Two jointed nozzles, one each side of a router's spindle, aim water at the cutter. Each hangs with its tap from the foot of the spindle's clamp. Design the piece that carries them.

Datum: the tap's vertical axis and the underside of the clamp's foot.

- The foot is an aluminium bar 20 mm thick. Its centreline runs 55 mm behind the tap's axis, and its outer end is about 8 mm inboard of that axis.
- The foot is screwed to an upright plate, which reaches 13 mm below the foot's underside. Its face is 65 mm behind the tap's axis, and the piece must stay in front of it.
- The tap sits above with a female M12 thread 10 mm deep. The nozzle comes from below with a male thread 11 mm long. They should clamp the piece between them.
- The operator aims the nozzle by hand: 20 N, 200 mm down.
- Left and right are mirror images; one part for both is preferred.
- Always wet.
- 400 a year.

Constant water rules out a coating that the operator's hands and the tap's hexagon would chip, so this is bare 304, laser cut flat and tumbled. A flat piece can be turned over, which makes one part serve both sides.

The nozzle's 11 mm thread has to pass through it and still grip the tap. At 3 mm thick, 8 mm of thread remains. The hole is 12.5 mm.

A 30 mm square pad round the tap runs into a slanting arm that reaches back under the foot. Two 5.5 mm holes, 16 mm apart on the foot's centreline, stop it from swinging. The arm's neck is about 26 mm wide. Aiming the nozzle puts 20 x 200 = 4000 N mm into it, about 100 MPa, half of what 304 stands before it bends. Corners are rounded to 4 mm for the operator's fingers.

CAD program (OpenSCAD, mm):

```openscad
// Nozzle plate. Lies under the clamp's foot; origin on the valve's axis, in the middle of the thickness.

$fn = 96;

eps = 0.01;
CLEAR_M5 = 5.5;
PLATE_Y = 1065;
CLAMP_BASE = [180, 20];
NOZZLE_AT = [98, 1000];
NOZZLE_T = 3;
NOZZLE_SCREWS = [50, 66];

y = PLATE_Y - CLAMP_BASE[1] / 2 - NOZZLE_AT[1];
inner = NOZZLE_SCREWS[0] - NOZZLE_AT[0] - 9;
corners = [[-15, -15], [15, -15], [15, 15], [-12, y + 9], [inner, y + 9], [inner, y - 9], [-15, 15]];

module holes(points, d, depth) {
    for (p = points)
        translate(p)
            cylinder(d = d, h = depth + 2 * eps, center = true);
}

// Corner points, each corner rounded to r, outer and inner alike.
module outline(points, r) {
    offset(r = -r) offset(delta = r)
        offset(r = r) offset(delta = -r)
            polygon(points);
}

module plate() {
    difference() {
        linear_extrude(NOZZLE_T, center = true)
            outline(corners, 4);
        holes([[0, 0, 0]], 12.5, NOZZLE_T);
        holes([for (x = NOZZLE_SCREWS) [x - NOZZLE_AT[0], y, 0]], CLEAR_M5, NOZZLE_T);
    }
}

plate();
```
